- Goes between a robot vacuum's suction blower and the plastic chassis floor, to keep the blower's hum out of the body.
- Blower: 0.2 kg, turning at up to 120,000 rpm, or 2,000 Hz.
- Its foot is flat, 33 x 11 mm with round ends. It stands 3 mm above the chassis floor, and the pad fills that gap.
- Two 2.9 mm screws, 13 mm long, pass up from below into the foot, through 3.2 mm holes in the 3 mm floor. They lie 22 mm apart on its long centreline, 5.5 mm from its ends. The foot's holes are 8 mm deep, and there is 7 mm of room below the floor for the screws' heads.
- The chassis floor is flat and free for 5 mm all round the foot.
- The blower warms up in use, and the pad must not set or harden over the robot's life.
- Quantity: 200,000 a year, one per robot.

A soft layer isolates only if the blower's own frequency on it lies far below 2,000 Hz. Take silicone with a modulus of about 2.5 MPa. The foot presses on about 320 mm². Gripped between foot and floor, the rubber can bulge only at the edges of the foot and the holes, which are 100 mm long in all and 3 mm high. The shape factor is 320 / 300 = 1.07, and the pad acts as if its modulus were 2.5 × (1 + 2 × 1.07²) = 8.2 MPa. So the stiffness is 8.2 × 320 / 3 = 870 N/mm. With 0.2 kg on it, that gives about 330 Hz, a sixth of the running speed, which is still low enough.

Silicone keeps its softness when warm and sets little under load, which is why I prefer it to foam.

The pad is 36 x 14 mm with round ends, 1.5 mm larger than the foot all round, so the foot stays on it if it is laid a little off. The two holes are 3.4 mm, so the rubber doesn't grip the screws.

Screws with their heads bare against the floor carry most of the hum past the pad, because they clamp the foot straight to the floor. Each has a core of about 3.8 mm² and is 6 mm long between head and foot, so its stiffness is 200,000 × 3.8 / 6 = 127,000 N/mm, over a hundred times the pad's. The plastic under its head gives a little, but far less than the pad, and tightening the screws lightly doesn't change that.

So the screws must be held softly too. I ask the chassis's designer to widen the floor's two holes from 3.2 to 5 mm, so that the screws don't touch their edges. I ask the designer who fits the blower for screws of 16 mm instead of 13, each with a silicone washer between its head and the floor, 10 mm across with a 3.4 mm hole, cut from the same 3 mm sheet as the pad, and a 9 mm steel washer, 0.8 mm thick, under the head. With a head 2.4 mm high, that takes 3 + 0.8 + 2.4 = 6.2 mm of the 7 mm below the floor, and the screw goes 16 − 0.8 − 3 − 3 − 3 = 6.2 mm into the foot's 8 mm hole. The pad itself stays the same, but until both changes are in, the screws bypass it. The silicone washers add about 90 N/mm, which brings the frequency to 350 Hz at most, since the wider floor holes leave the pad a little less to stand on. The screws should still be tightened lightly, and the result tested.

It is cut from 3 mm sheet on a steel-rule die.

The model, in build123d:

```python
"""Blower pad. It lies on z = 0 at its place in the robot's x and y, so its middle is at (-69, 33)."""

from functools import cache
from math import atan2, degrees, hypot
from build123d import *

DRAFT = 1
BLOWER_SCREWS = [(-58, 33), (-80, 33)]


def discs(d, *centres):
    with BuildSketch() as s:
        with Locations(*(centres or [(0, 0)])):
            Circle(d / 2)
    return s.sketch


def slot(a, b, width):
    with BuildSketch() as s:
        with Locations(((a[0] + b[0]) / 2, (a[1] + b[1]) / 2)):
            SlotCenterToCenter(hypot(b[0] - a[0], b[1] - a[1]), width, rotation=bearing(a, b))
    return s.sketch


def bearing(a, b):
    return degrees(atan2(b[1] - a[1], b[0] - a[0]))


def block(outline, a, b, lean=DRAFT, axis="z"):
    """An outline extruded from a to b along an axis: true to size at a, and drafted by lean toward b. Along x it is drawn in (y, z), along y in (x, z)."""
    plane = {"z": Plane.XY.offset(a), "x": Plane.YZ.offset(a), "y": Plane.XZ.offset(-a)}[axis]
    way = Vector(*[(axis == k) * (1 if b > a else -1) for k in "xyz"])
    solids = []
    for face in outline.faces():
        with BuildPart() as p:
            extrude(plane * face, abs(b - a), dir=way)
            if lean:
                draft([f for f in p.faces() if abs(f.normal_at().dot(way)) < 0.5], Plane(plane.origin, z_dir=way), lean)
        solids += p.part.solids()
    return Part(solids) if len(solids) > 1 else solids[0]


def pad(outline, a, b, lean=DRAFT, axis="z"):
    add(block(outline, a, b, lean, axis))


def sheet_piece(outline, thickness, z=0):
    with BuildPart() as p:
        pad(outline, z, z + thickness, 0)
    return p.part


@cache
def make_blower_pad():
    return sheet_piece(slot(*BLOWER_SCREWS, 14) - discs(3.4, *BLOWER_SCREWS), 3)


result = make_blower_pad()
```
